The clutch end of a press crankshaft needs a closing piece that keeps gear, collar and clutch keys on the shaft. Datums are the shaft's axis and end face, seen from outside, x to the right and y up.

The end has an M16 thread. A 114.9 mm collar is flush with it, with a 6 mm hollow locating pin at x 44 and a 5 mm grease hole at x -44. Round the collar runs the gear's bronze flange, 117 to 145 mm in diameter and 0.3 mm further in. Each blow thrusts the gear outward with 12.8 kN x tan 8° = 1.8 kN; between strokes it idles at 65 rpm.

A link, 4 mm thick and 11 mm wide, lies on the end face. It joins two pins, 4.2 mm high, that move from (6.7, -36.9) to (7.9, -31.6) and from (20.2, 15.3) to (21.5, 20.7).

A grease-filled cap covers all this: 134 mm inside, narrowing to 120 mm at its ceiling, 24.7 mm out. 60 a year.

Outside diameter comes first. At 125 mm the plate overlaps the gear's flange by a ring from 117 to 124 mm, inside its edge chamfer. The thrust puts 1,800 / 1,310 = 1.4 N/mm² on it. The 0.3 mm gap lets the gear idle freely.

Height is short under the cap. A 10 mm plate, a 3.5 mm lock washer and a 10 mm bolt head make 23.5 mm and leave 1.2 mm. The outer rim has a 2 mm chamfer.

The link lies in a pocket on the inner face, 16 mm wide and 4.5 mm deep. That is 0.3 mm more than the pins' height, so the plate clamps on shaft and collar while the link moves freely. 5.5 mm of steel remain over it.

A 17.5 mm hole takes the M16 bolt, and a 6.2 mm hole the locating pin, which keeps the pocket over the link. The grease hole is 8 mm, so it meets the collar's 5 mm one with room for error.

C45 bar is sawn, turned, pocketed on the mill and drilled in a jig.

The part in build123d (millimetres):

```python
"""Retaining plate. The key link lies in its pocket"""

from math import cos, radians, sin
from build123d import *

CLUTCH_D = 65
GREASE_WAY = 5
KEY_SWING = 40
KEY_AT = (0, -CLUTCH_D / 2)
SECOND_KEY_TURN = 120
KEY_CRANK = 8
KEY_CRANK_ANGLES = (-33.5, 66.5)
LINK_POCKET = (16, 4.5)
COLLAR_WAY_R = 44
PLATE_PIN = (6, 16)
PLATE_T = 10
PLATE_D = 125
METRIC = {3: (0.5, 3.4, 5.5, 2, 2.4, (3.2, 7, 0.5)), 4: (0.7, 4.5, 7, 2.8, 3.2, (4.3, 9, 0.8)), 5: (0.8, 5.5, 8, 3.5, 4.7, (5.3, 10, 1)),
          6: (1, 6.6, 10, 4, 5.2, (6.4, 12, 1.6)), 8: (1.25, 9, 13, 5.3, 6.8, (8.4, 16, 1.6)), 10: (1.5, 11, 16, 6.4, 8.4, (10.5, 20, 2)),
          12: (1.75, 13.5, 18, 7.5, 10.8, (13, 24, 2.5)), 16: (2, 17.5, 24, 10, 14.8, (17, 30, 3)), 20: (2.5, 22, 30, 12.5, 18, (21, 37, 3)),
          24: (3, 26, 36, 15, 21.5, (25, 44, 4))}
CUT = Mode.SUBTRACT
ON = (Align.CENTER, Align.CENTER, Align.MIN)


def lift(z):
    return Pos(0, 0, z)


def polar(r, angle, about=(0, 0)):
    return about[0] + r * cos(radians(angle)), about[1] + r * sin(radians(angle))


KEY_BEDS = [Rot(0, 0, turn) * Pos(*KEY_AT) for turn in (0, SECOND_KEY_TURN)]
KEY_CRANKS = [Pos(*polar(KEY_CRANK, angle)) for angle in KEY_CRANK_ANGLES]
KEY_LINK_ENDS = [tuple((bed * crank).position)[:2] for bed, crank in zip(KEY_BEDS, KEY_CRANKS)]


def outline(corners):
    """A polygon of (u, v) or (u, v, radius)."""
    points = [c[:2] for c in corners]
    if sum(a[0] * b[1] - a[1] * b[0] for a, b in zip(points, points[1:] + points[:1])) < 0:
        points.reverse()
    with BuildSketch() as sketch:
        Polygon(*points, align=None)
        for u, v, r in (c for c in corners if len(c) == 3):
            fillet(sketch.vertices().sort_by_distance((u, v, 0))[0], r)
    return sketch.sketch


def slot(a, b, w):
    with BuildSketch() as sketch:
        SlotCenterPoint(((a[0] + b[0]) / 2, (a[1] + b[1]) / 2), b, w)
    return sketch.sketch


def prism(sketch, z0, z1, at=Location(), mode=Mode.ADD):
    extrude(at * lift(z0) * sketch, amount=z1 - z0, dir=Plane(at).z_dir, mode=mode)


def disc(d, z0, z1, *places, mode=Mode.ADD):
    with Locations(*[p * lift(min(z0, z1)) for p in places or [Location()]]):
        Cylinder(d / 2, abs(z1 - z0), align=ON, mode=mode)


def turned(corners, at=Location(), mode=Mode.ADD):
    """A half section (r, z), turned about z."""
    revolve(at * Rot(90, 0, 0) * outline(corners), Axis(at.position, Plane(at).z_dir), mode=mode)


def half_section(outside, inside=()):
    """Both run toward +z; without an inside, the piece is solid."""
    return [*outside, *[c for c in (inside or [(0, outside[0][1]), (0, outside[-1][1])])[::-1] if c not in outside]]


def drill(d, depth, *places):
    disc(d, -depth, 0, *places, mode=CUT)


GREASE_PORT, PLATE_PIN_AT = Pos(-COLLAR_WAY_R, 0), Pos(COLLAR_WAY_R, 0)


def plate_rim(d):
    return [(d / 2 - 0.5, 0), (d / 2, 0.5), (d / 2, PLATE_T - 2), (d / 2 - 2, PLATE_T)]


PLATE_HOLES = [(PLATE_PIN[0] + 0.2, PLATE_T, PLATE_PIN_AT * lift(PLATE_T)), (GREASE_WAY + 3, PLATE_T, GREASE_PORT * lift(PLATE_T))]
POCKET_ENDS = [KEY_LINK_ENDS[0], tuple((KEY_BEDS[1] * Rot(0, 0, -KEY_SWING) * KEY_CRANKS[1]).position)[:2]]

with BuildPart() as part:
    turned(half_section(plate_rim(PLATE_D)))
    Hole(METRIC[16][1] / 2)
    prism(slot(*POCKET_ENDS, LINK_POCKET[0]), 0, LINK_POCKET[1], mode=CUT)
    for hole in PLATE_HOLES:
        drill(*hole)

result = part.part
```
